This is one of two parallel arms that reach out over a mould and carry a robot's slide between them. y = 0 is the carriage's middle.

- Carriage: flat top; bars welded along the arm's two sides hold it down from y = -240 to 240.
- Ends: plates at y = -2,400 and 243.
- Top: a rail seat 45 mm wide and 8 mm thick, y = -2,114 to -254, on the centreline, with 31 M6 rail screws at 60 mm pitch that reach 12 mm below the rail. Two switch targets, 33 mm inwards of the centreline at y = -1,890 and -475, each on two M5 screws 40 mm apart. Welded on the centreline: two stops for the slide, 20 mm thick, at y = -2,182 to -2,162 and -238 to -218, and a lifting eye's boss, 50 mm across, at y = -2,305.
- Underside: drip plate and pads on M6 pairs, 52 mm apart across the arm, at y = -2,350, -2,240, -1,700, -1,285, -1,100 and -600.
- Load: 950 N at y = -1,960. It may sag 1.5 mm under that.

60 a year; painted, indoors.

Stiffness decides here, not strength. The load hangs 1,720 mm beyond the clamped length.

A steel tube of 100 x 150 x 6 mm, standing upright, has I = 8.35 million mm⁴ with its rounded corners and sags 950 x 1,720³/(3 x 206,000 x 8.35 million) = 0.9 mm. Laid flat, the same tube would sag 1.8 mm and miss the limit. Stress is only 15 MPa.

S235 tube is sawn to 2,643 mm and takes the welded seat, stops, boss, bars and end plates directly. The rail, switch targets, drip plate and pads screw into tapped holes, since no nut can be held inside.

The rail's M6 threads run through the 8 mm seat and on into the 6 mm wall, so the screws use their full 12 mm. The covers' M6 and the targets' M5 threads have the wall alone, which is enough for such light pieces.

The model, in OpenSCAD:

```openscad
/*
Left cross beam.

x = 0 is midway between the two arms, so this one's centreline is at x = -290 and inwards is +x. Its underside is at z = 833.
*/

$fn = 96;

GUIDE_35_TOP = 48;  // roller blocks, C = 75 kN
GUIDE_25_PITCH = 60;
SLIDE_Y = -760;
CROSSWISE = [-1200, 215];
BEAM_Z = [540, 740];
SEAT = [56, 15];
SEAT_TOP = BEAM_Z[1] + SEAT[1];
CARRIAGE_T = 30;
CARRIAGE_Z = [SEAT_TOP + GUIDE_35_TOP, SEAT_TOP + GUIDE_35_TOP + CARRIAGE_T];
ARM_X = 290;
CROSS = [100, 150, 6, 12];  // width, height, wall, corner radius
CROSS_Y = [-2400, 243];
CROSS_Z = [CARRIAGE_Z[1], CARRIAGE_Z[1] + CROSS[1]];
CROSS_MID = (CROSS_Z[0] + CROSS_Z[1]) / 2;
Y_RAIL_LONG = 1860;
Y_RAIL_MID = -1184;
DRIP_AT = [-2240, -1700, -1100, -600];
PAD_AT = [-2350, -1285];
eps = 0.1;

function pair(half, middle = 0) = [middle - half, middle + half];

function row(count, pitch, middle = 0) =
    [for (k = [0 : count - 1]) middle + (k - (count - 1) / 2) * pitch];

module rounded_rectangle(w, h, r) {
    offset(r = r) square([w - 2 * r, h - 2 * r], center = true);
}

module hollow_section(w, h, wall, r) {
    difference() {
        rounded_rectangle(w, h, r);
        rounded_rectangle(w - 2 * wall, h - 2 * wall, r - wall);
    }
}

// Holes through a wall whose lower face is at z.
module tap(xs, ys, m, z, wall) {
    for (x = xs, y = ys)
        translate([x, y, z - eps])
            cylinder(d = m, h = wall + 2 * eps);
}

module cross_beam(side) {
    x = side * ARM_X;
    wall = CROSS[2];
    rail_count = floor((Y_RAIL_LONG - 20) / GUIDE_25_PITCH) + 1;

    difference() {
        translate([x, CROSS_Y[1], CROSS_MID])
            rotate([90, 0, 0])
                linear_extrude(CROSS_Y[1] - CROSS_Y[0])
                    hollow_section(CROSS[0], CROSS[1], wall, CROSS[3]);

        // rail screws
        tap([x], row(rail_count, GUIDE_25_PITCH, Y_RAIL_MID), 6, CROSS_Z[1] - wall, wall);

        // drip tray and pad screws
        tap(pair(26, x), concat(DRIP_AT, PAD_AT), 6, CROSS_Z[0], wall);
    }
}

difference() {
    cross_beam(-1);

    // dog screws
    for (end = CROSSWISE)
        tap([33 - ARM_X], pair(20, SLIDE_Y + 70 + end), 5, CROSS_Z[1] - CROSS[2], CROSS[2]);
}
```
